Our hydraulic cylinders have both hose connections at one end; a steel pipe along the barrel feeds the far end. Design the block that joins the second hose to that pipe.

Measure along the barrel from the outer end of the first hose's block, and height from the barrel's skin. The first block ends at 24 mm and needs 10 mm beyond it for its weld. The pipe, 10 mm outside and 6 mm inside, runs away from it with its axis 8 mm high and its end at 70 mm. The hose comes on a banjo with an M12 × 1.5 stud 9 mm long and a body 20 mm across, entering from the side. Barrels are 50 to 70 mm across. Pressure is 18 MPa. The block sits on the steel barrel, but no oil passes between them. We use 700 a year.

With 700 a year and no curved faces needed, a sawn length of bright S355 bar, drilled and tapped in a jig, is enough. The block is 40 mm long, 30 mm wide and 24 mm high, from 36 to 76 mm, so it stays clear of the first block's weld.

The hose port lies 12 mm high, which lifts the 20 mm banjo clear of the skin. Its thread is 12 mm deep for the 9 mm stud. A 5 mm passage joins it to the pipe.

The pipe sits 6 mm deep in a 10.1 mm socket and is silver soldered. Pressure pushes it out with 18 × 78.5 = 1.4 kN, and the joint's 188 mm² carries that at 7.5 MPa. The underside stays flat: it only needs welding along the barrel, with no seal.

The model, in OpenSCAD:

```openscad
// Pipe block.

$fn = 96;

FINE = 1.5;  // pitch of the hose port's thread (ISO 9974)
PORT = 5;
BLOCK_W = 30;
BLOCK_H = 24;
BLOCK_END = 12;
BLOCK_PORT_Z = 12;
PIPE_BLOCK_X = 36;
PIPE = 10;
PIPE_Z = 8;
PIPE_SEAT = 6;

end = 76;
port = end - BLOCK_END - 5;
eps = 0.01;

// Pointed hole from the origin up along z, with an optional wider tapped mouth
module drill(d, depth, tap = 0, tap_depth = 0) {
    rotate_extrude()
        polygon([[0, -eps], [d / 2, -eps], [d / 2, depth], [0, depth + 0.3 * d]]);
    if (tap > 0)
        translate([0, 0, -eps])
            cylinder(d = tap, h = tap_depth + eps);
}

module pipe_block_holes() {
    translate([port, BLOCK_W / 2, BLOCK_PORT_Z])
        rotate([90, 0, 0])
            drill(12 - FINE, 20, tap = 12, tap_depth = 12);
    translate([end, 0, PIPE_Z])
        rotate([0, -90, 0]) {
            drill(PIPE + 0.1, PIPE_SEAT);
            drill(PORT, end - port);
        }
}

difference() {
    translate([PIPE_BLOCK_X, -BLOCK_W / 2, 0])
        cube([end - PIPE_BLOCK_X, BLOCK_W, BLOCK_H]);
    pipe_block_holes();
}
```
